An orange marker on each wheel's trim cover shows from a distance that an outdoor mower is moving. It is welded into a recess in the ASA cover. The recess has a flat floor of 39.9 × 9.9 mm, flanks that lean outward by 18°, and a 1.1 mm radius round the floor. At its shallow end it is 3.7 mm deep. The marker must not stand proud, where grass would catch it. It faces sun and hosing and carries no load but its own weight. 6,000 are needed a year.

ASA keeps its colour in the sun and welds to a cover of the same plastic, so I mould the marker in orange ASA. Its flanks lean 18° like those of the recess, which centres it as it drops in and releases it from the mould.

The face is 41 × 11.8 mm. That leaves under 0.2 mm at each long side and about 0.6 mm at each end, where the stub of the gate needs room. At 3.5 mm thick it stays just below the cover's surface at the shallow end. The lower edge is rounded by 1.2 mm to clear the 1.1 mm radius in the recess, so the marker sits on the floor and not on the corner.

The model, in build123d:

```python
"""Reflector."""

import math
from build123d import *

CORNER = 1.2
COVER_Z = 49
SLOT_R = 69


def outline(points):
    """A face in the XY plane from corners (x, y, radius)."""
    corners, edges, ends = [Vector(p[0], p[1]) for p in points], [], []
    for i, corner in enumerate(corners):
        before, after = corners[i - 1] - corner, corners[(i + 1) % len(corners)] - corner
        half = math.radians(before.get_angle(after)) / 2
        back = min((points[i][2] if len(points[i]) > 2 else 0) / math.tan(half), 0.47 * before.length, 0.47 * after.length)
        ends.append((corner + before.normalized() * back, corner + after.normalized() * back))
        if back > 1e-3:
            edges.append(Edge.make_tangent_arc(ends[-1][0], -before, ends[-1][1]))
    edges += [Edge.make_line(a[1], b[0]) for a, b in zip(ends, ends[1:] + ends[:1])]
    return Face(Wire(edges))


def grown(face, by):
    return Face(face.outer_wire().offset_2d(by, kind=Kind.INTERSECTION)) if by else face


def tapered(points, z0, z1, grow=0, draft=1.5):
    """An outline at z0 that narrows toward z1 by its draft."""
    solid = Solid.extrude_taper(grown(outline(points), grow), (0, 0, abs(z1 - z0)), draft)
    return Pos(0, 0, z0) * (solid if solid.center().Z * (z1 - z0) > 0 else solid.mirror(Plane.XY))


def oblong(w, h, r, x=0, y=0):
    return [(x + a * w / 2, y + b * h / 2, r) for a, b in ((1, 1), (-1, 1), (-1, -1), (1, -1))]


with BuildPart() as reflector:
    add(tapered(oblong(41, 11.8, 2.4, SLOT_R), COVER_Z - 3.5, COVER_Z - 7, draft=18))  # its ends leave room for the gate
    fillet(reflector.faces().sort_by(Axis.Z)[0].edges(), CORNER)

result = reflector.part
```
